A 40 µm filter tube, 30 mm outside and 24 mm inside, is clamped endwise in an air filter. Both ends need a seal, because any gap there lets dirt round the filter. One design should fit both ends: two per unit, 16,000 a year.

At the top, the seal lies in a recess of 30.4 mm bore, whose corner has a 0.65 mm radius. The air leaves the tube through a 24.2 mm hole in the recess's floor. At the bottom it lies on a flat 31 mm across, round a locating collar of 23.6 mm. Once the clamp is tight, the space between tube and seat is 1.2 mm at each end.

The tube comes out for cleaning, so the seals are handled and refitted. They work in air with water and compressor oil, from 0 to 80 °C.

Flat faces at both ends call for nothing more than a flat ring. I cut it from 1.5 mm nitrile sheet with a steel-rule die: the rubber resists the oil, and a plain outline needs no mould. In the 1.2 mm space the ring is squeezed by 20%, which takes up the roughness of the tube's ends.

The bore is 24 mm, the same as the tube's, so the rubber does not narrow the air's way and slips over the 23.6 mm collar.

The outside is 29.4 mm, a little less than the tube. In the upper recess a 30 mm ring would ride 0.18 mm up the corner radius and be pinched at its edge. At 29.4 mm the corner has risen by only about 0.02 mm. That still leaves a sealing band 2.7 mm wide on the tube, and 2.6 mm on the recess's floor, round its 24.2 mm hole. Both faces are alike, so the ring cannot be fitted upside down.

CAD program (build123d, mm):

```python
"""Element gasket."""

from build123d import *

RUBBER = 1.5
UP = (0, 0, 1)


def facing(at, way):
    """A plane that looks along a way; its x is the product's x, or level and toward y where the way has a share of x."""
    return Plane(at, x_dir=(-way[1] / way[0], 1, 0) if way[0] else (1, 0, 0), z_dir=way)


def turned(profile, mode=Mode.ADD, at=(0, 0, 0), way=UP):
    """Revolves a profile of (radius, height)."""
    axis = facing(at, way)
    with BuildSketch(Plane(at, x_dir=axis.x_dir, z_dir=-axis.y_dir)) as section:
        Polygon(*profile, align=None)
    return revolve(section.sketch, Axis(at, way), mode=mode)


def ring(r0, r1, z0, z1, mode=Mode.ADD):
    return turned([(r0, z0), (r1, z0), (r1, z1), (r0, z1)], mode)


outer = 29.4
inner = 24
length = RUBBER

with BuildPart() as tube:
    ring(inner / 2, outer / 2, 0, length)

result = tube.part
```
